- Fixed part of a 14 mm brushless outrunner for a small drone: it holds stator and bearings and bolts the motor to an arm.
- Heights are from the arm's top face, on the shaft's axis.
- Arm: four M2 screws on a 9 mm circle come up from below and reach z = 2.0.
- Bearings: two, 1.5 x 4 x 2 mm, at z = 0 to 2 and 6.8 to 8.8.
- Stator: bore 5.04 mm, from z = 3.6 to 8.6. Its winding hangs down to z = 2.5, outside a radius of 3.4 mm.
- Rotating bell: 14 mm across, lower edge at z = 3.6.
- Three 1.1 mm wires leave side by side under the bell, midway between two screws. A shrink sleeve with a 0.3 mm wall must tie them to this part while it sits flat on the arm.
- Loads: 2.3 N thrust, 23 mN·m torque, up to 37,000 rpm.
- 20,000 a year.

At 37,000 rpm the two bearings must be in line, so both seats are turned in one chucking, the lower one by a back-boring tool that reaches through the narrower bore between them. The bar is 7075-T6, strong enough for a tube wall of only 0.5 mm round the upper bearing. Milling, tapping and black anodising follow. The seats are plugged for the anodising, as its film would close them by about 0.01 mm and double the press.

The seats are 3.99 mm for a light press, with lead-ins. A 3.5 mm bore between them leaves a shoulder for each bearing. The tube is 5.0 mm outside for the stator, which stands on a 6 mm step at z = 3.6.

The foot is 2.0 mm thick, so the screws use its full thread and their tips stay 0.5 mm below the winding. Three scallops between the screw arms remove weight.

On the fourth side a 3.4 mm wide tab reaches 8 mm from the axis, just past the bell. It slopes down to lead the wires out. Its underside is raised 0.4 mm, so the sleeve can wrap round it without lifting the foot.

The model, in FreeCAD:

```python
"""Motor base."""

import math
import FreeCAD as App
import Part
from FreeCAD import Vector

LEAD_IN, LEAD_IN_FLARE = 0.3, 0.1  # length and radial opening of the lead-in to a press fit
M2 = 2.0
MOTOR_PCD = 9.0
STATOR_Z = 3.6
BASE_T, BASE_R, BASE_FLAT_R, SCALLOP_R, SCALLOP_AT = 2.0, 6.2, 5.8, 2.0, 5.4
TAB_W, TAB_R, TAB_TOP, TAB_LIFT, TAB_BLEND = 3.4, 8.2, 1.3, 0.4, 1.6
TUBE_D, TUBE_TOP, STATOR_SEAT_D, TUBE_BORE = 5.0, 8.8, 6.0, 3.5
BEARING_D = 4.0
BEARING_H = 2.0
BEARING_SEAT_D = BEARING_D - 0.01
Z = Vector(0, 0, 1)


def along(angle, length):
    """The point that lies length along the direction angle."""
    return App.Rotation(Z, angle).multVec(Vector(length, 0, 0))


def revolved(profile):
    """The solid that a profile of (radius, z) sweeps about Z."""
    points = [Vector(r, 0, z) for r, z in profile]
    return Part.Face(Part.makePolygon(points + points[:1])).revolve(Vector(), Z, 360)


def lead_in(bore, point, direction):
    """The cone that opens a bore's end at point, narrowing along direction."""
    return Part.makeCone(bore / 2 + LEAD_IN_FLARE, bore / 2, LEAD_IN, point, direction)


FOOT_HOLES = [along(45 + 90 * k, MOTOR_PCD / 2) for k in range(4)]


def base_outline(height):
    """The base seen from above, as a prism: four screw arms between scallops, and the tab that the wires lie on."""
    tab = Part.makeBox(TAB_R, TAB_W, height, Vector(-0.15, -TAB_W / 2, 0))
    tab = tab.makeFillet(0.6, [e for e in tab.Edges if e.BoundBox.ZLength > height / 2 and e.CenterOfMass.x > BASE_R])
    outline = Part.makeCylinder(BASE_R, height).fuse(tab).removeSplitter()
    # the corners where the tab leaves the disc
    corners = [e for e in outline.Edges
               if e.BoundBox.ZLength > height / 2 and e.CenterOfMass.x > 0
               and abs(math.hypot(e.CenterOfMass.x, e.CenterOfMass.y) - BASE_R) < 1e-3]
    outline = outline.makeFillet(TAB_BLEND, corners)

    inner_top, inner_bottom = Vector(SCALLOP_AT, SCALLOP_R, 0), Vector(SCALLOP_AT, -SCALLOP_R, 0)
    outer = SCALLOP_AT + 2 * SCALLOP_R
    arc = Part.Arc(inner_top, Vector(SCALLOP_AT - SCALLOP_R, 0, 0), inner_bottom).toShape()
    sides = Part.makePolygon([inner_bottom, Vector(outer, -SCALLOP_R, 0), Vector(outer, SCALLOP_R, 0), inner_top])
    scallop = Part.Face(Part.Wire([arc] + sides.Edges)).extrude(Vector(0, 0, height))
    return outline.cut([scallop.rotated(Vector(), Z, angle) for angle in (90, 180, 270)])


BASE_PROFILE = [(TUBE_D / 2 - 0.2, TUBE_TOP), (TUBE_D / 2, TUBE_TOP - 0.2), (TUBE_D / 2, STATOR_Z), (STATOR_SEAT_D / 2, STATOR_Z), (STATOR_SEAT_D / 2, BASE_T),
                (BASE_FLAT_R, BASE_T), (TAB_R, TAB_TOP), (TAB_R, TAB_LIFT), (BASE_R + 0.3, TAB_LIFT), (BASE_R + 0.3, 0)]

base = revolved([(0, TUBE_TOP), *BASE_PROFILE, (0, 0)])
base = base.common(base_outline(TUBE_TOP))
base = base.cut(Part.makeCylinder(TUBE_BORE / 2, TUBE_TOP))
for z in (0, TUBE_TOP - BEARING_H):
    base = base.cut(Part.makeCylinder(BEARING_SEAT_D / 2, BEARING_H, Vector(0, 0, z)))
base = base.cut(lead_in(BEARING_SEAT_D, Vector(0, 0, 0), Z))
base = base.cut(lead_in(BEARING_SEAT_D, Vector(0, 0, TUBE_TOP), -Z))
base = base.cut([Part.makeCylinder(M2 / 2, BASE_T, p) for p in FOOT_HOLES])

result = base.removeSplitter()
Part.show(result)
```
